A robot's vertical drive pinion turns its level axle through this gear, 1.7 times slower. Distances run from the point where the two axes cross: the pinion has 10 teeth of module 0.7, 20° and profile shift +0.3, and spans 4.1 to 8.7 mm above the axle; along the axle there is a shoulder at 4.62 mm, then a knurled 2 mm seat, and a wheel that must be stopped at 8.3 mm. The housing's roof is 8.9 mm above the axle and its side wall starts 6.7 mm along it, with a 5.6 mm hole for whatever passes through; the axle tilts 1.5° each way towards the pinion and has 0.1 mm of end play each way, a stalled motor puts 70 mN m on the pinion, and the yearly number is 200,000.

A ratio of 1.7 on a 10-tooth pinion gives 17 teeth. On a face gear the useful tooth is short: inside about 5.6 mm radius the pinion's involute has run out, and outwards the teeth grow pointed. I use 5.9 to 7.2 mm, where the tips are still 0.3 mm wide.

At stall the teeth carry 70/3.5 = 20 N, so they stand on a solid plate 14.9 mm across and 1.2 mm thick. The plate's face is at 4.62 mm and the pinion's tips reach 4.41 mm. Tilting by 1.5° moves the outermost teeth 7.2 x sin 1.5° = 0.19 mm. The gap of 0.21 mm takes that only while the teeth's own thrust holds the end play on the far side; the teeth are also thinned for backlash.

Acetal suits the sliding of such teeth. The 1.98 mm bore is pressed up to the axle's shoulder, and the knurl takes the torque. A 5 mm hub passes through the wall and ends at 8.3 mm, so it also stops the wheel.

CAD program (FreeCAD, mm):

```python
"""Crown gear. Face gear, pressed up to the axle's shoulder; its hub stops the right wheel.
Its teeth point to -z, with backlash for the axle's rocking, and its origin is where the axle crosses the pinion's axis"""

import math
import FreeCAD as App
import Part
from FreeCAD import Vector

FINE_DRAFT = 0.6  # ribs, bosses and bores
SHIFT = 0.3
BACKLASH = 0.1
PRESSURE_ANGLE = 20
CROWN_MODULE = 0.7  # the last stage is coarser, so that it bears a stall
FOOT_TEETH = 10
CROWN_TEETH = 17
GEAR_HUB = 5
GEAR_BORE = 1.98
SEAT_LEAD = 0.2
WHEEL_X = 8.8
WHEEL_BOSS = 0.5
CROWN_FACE, CROWN_X = (5.9, 7.2), CROWN_MODULE * (FOOT_TEETH / 2 + SHIFT + 1.3)  # inner and outer radius of the teeth, and their root
CROWN_T = 1.2  # the plate behind the teeth


def lean(height, angle):
    return abs(height) * math.tan(math.radians(angle))


def post(d, root, tip):
    """A drafted boss or cored hole between two heights, d across at its tip."""
    return Part.makeCone(d / 2 + lean(tip - root, FINE_DRAFT), d / 2, abs(tip - root),
                         Vector(0, 0, root), Vector(0, 0, tip - root))


def disc(d, z0, z1):
    return Part.makeCylinder(d / 2, abs(z1 - z0), Vector(0, 0, min(z0, z1)))


def lead_in(d, mouth, end, lead):
    return Part.makeCone(d / 2 + lead, d / 2 - lead, 2 * lead,
                         Vector(0, 0, mouth), Vector(0, 0, end - mouth))


def bore(shape, d, mouth, end, lead):
    """A parallel hole with a lead-in at its mouth."""
    return shape.cut(disc(d, mouth, end)).cut(lead_in(d, mouth, end, lead))


alpha = math.radians(PRESSURE_ANGLE)
pitch = CROWN_MODULE * FOOT_TEETH / 2
tip, root = pitch - (0.7 - SHIFT) * CROWN_MODULE, CROWN_X
gap = (math.pi / 2 - 2 * SHIFT * math.tan(alpha)) / FOOT_TEETH  # half the angle between the pinion's teeth, at its pitch circle
sections = []
for radius in (CROWN_FACE[0], CROWN_FACE[0] + 0.4, CROWN_FACE[1]):
    # At each radius the tooth is the rack that suits the pinion there
    roll = radius * FOOT_TEETH / CROWN_TEETH
    slope = math.acos(pitch * math.cos(alpha) / roll)
    half = roll * (gap - math.tan(alpha) + alpha + math.tan(slope) - slope) - 0.8 * BACKLASH
    corners = [Vector(radius, side * (half + (z - roll) * math.tan(slope)), z)
               for side, z in ((1, root + 0.1), (1, tip), (-1, tip), (-1, root + 0.1))]
    sections.append(Part.makePolygon(corners + corners[:1]))
tooth = Part.makeLoft(sections, True, True)
teeth = [tooth.rotated(Vector(0, 0, 0), Vector(0, 0, 1), 180 + (180 + 360 * i) / CROWN_TEETH)
         for i in range(CROWN_TEETH)]

crown = disc(2 * CROWN_FACE[1] + 0.5, root, root + CROWN_T)
crown = crown.fuse(post(GEAR_HUB, root + CROWN_T, WHEEL_X - WHEEL_BOSS))
crown = crown.multiFuse(teeth)
crown = bore(crown, GEAR_BORE, root, WHEEL_X, SEAT_LEAD)

result = crown.removeSplitter()
Part.show(result)
```
